To find a robot joint's angle, a sensor reads a magnet on the end of the motor shaft, while a gear on the same shaft drives a second magnet; one part does both jobs. Heights run from the start of its seat on the shaft, which is 4.975 mm across and 5 long, with a flat 2 from the axis over the last 3. The wheel to be driven has 48 teeth of module 0.5 from 0 to 2, lies 22 away and must turn five times for six turns of the shaft; the magnet is 6 across and 2 thick, and its face belongs at 7.4, under a circuit board at 9.4. There is hardly any load, up to 1,800 rpm and no oil; the part must come off for service, and 1,500 are made per year.

Five turns for six with a 48-tooth wheel asks for 48 × 5/6 = 40 teeth, and (40 + 48) × 0.5/2 gives the 22 mm between centres. The toothed rim is 21 across and, like the wheel's, 2 wide.

Above it a stalk 11 across lifts the magnet to 7.4. The magnet is glued into a pocket 6.1 across and 2 deep, which leaves 0.4 over the end of the shaft. Stainless 303 is hardly magnetic, so the stalk does not short the magnet's field, and it cuts well.

An M2.5 set screw on the shaft's flat holds the pinion, because a press fit would be hard to undo for service. Its hole lies at 3.6, within the flat, and the stalk gives it 3 mm of thread.

The part is turned, cross-drilled, hobbed and tumbled. The teeth are thinned by 0.06 so that they never bind; the play only has to stay small enough to tell one shaft turn from the next.

The model, in CadQuery:

```python
"""Encoder pinion."""

from math import acos, cos, degrees, pi, radians, sin, tan
import cadquery as cq


def polar(radius, angle):
    return radius * cos(radians(angle)), radius * sin(radians(angle))


EDGE = 0.2
MODULE, PRESSURE_ANGLE = 0.5, 20
PINION_BORE = 5
PINION_TEETH = 40
ENCODER_BACKLASH = 0.06
ENCODER_W = 2
STALK_H = 5.4
PINION_MAGNET = (6, 2)
MAGNET_PLAY = 0.1
PINION_OUT = [(MODULE * (PINION_TEETH + 2), ENCODER_W), (11, STALK_H)]
SET_SCREW_Z = 3.6


def flank(teeth, backlash, addendum=1, dedendum=1.25):
    """(radius, degrees off the tooth's middle) along an involute flank, from root to tip."""
    pitch = MODULE * teeth / 2
    base, root, tip = pitch * cos(radians(PRESSURE_ANGLE)), pitch - dedendum * MODULE, pitch + addendum * MODULE

    def involute(r):
        angle = acos(min(1, base / r))
        return tan(angle) - angle

    half = (pi * MODULE / 2 - backlash) / (2 * pitch) + involute(pitch)
    start = max(root, base)
    return [(r, degrees(half - involute(r))) for r in sorted({root, start, (start + pitch) / 2, pitch, (pitch + tip) / 2, tip})]


def tooth_gaps(teeth, backlash, width):
    side = flank(teeth, backlash)
    (root, foot), (tip, _), step = side[0], side[-1], 360 / teeth
    gaps = cq.Workplane("XY").circle(MODULE * teeth).moveTo(*polar(root, -foot))
    for i in range(teeth):
        middle = step * i
        rising = [polar(r, middle - a) for r, a in side]
        falling = [polar(r, middle + a) for r, a in side[::-1]]
        gaps = (
            gaps.lineTo(*rising[1])  # radial under the base circle
            .spline(rising[2:], includeCurrent=True)
            .threePointArc(polar(tip, middle), falling[0])
            .spline(falling[1:-1], includeCurrent=True)
            .lineTo(*falling[-1])
            .threePointArc(polar(root, middle + step / 2), polar(root, middle + step - foot))
        )
    return gaps.close().extrude(width)


(gear_d, gear_w), (stalk_d, stalk_h) = PINION_OUT

pinion = (
    cq.Workplane("XY")
    .circle(gear_d / 2)
    .extrude(gear_w)
    .edges("%CIRCLE")
    .chamfer(EDGE)
    .faces(">Z")
    .workplane()
    .circle(stalk_d / 2)
    .extrude(stalk_h)
    .faces(">Z")
    .edges()
    .chamfer(EDGE)
    .faces(">Z")
    .workplane()
    .cboreHole(PINION_BORE, PINION_MAGNET[0] + MAGNET_PLAY, PINION_MAGNET[1])
)
pinion = pinion.cut(tooth_gaps(PINION_TEETH, ENCODER_BACKLASH, ENCODER_W))

set_screw = cq.Workplane("YZ", origin=(0, 0, SET_SCREW_Z)).circle(2.5 / 2).extrude(stalk_d)
result = pinion.cut(set_screw)
```
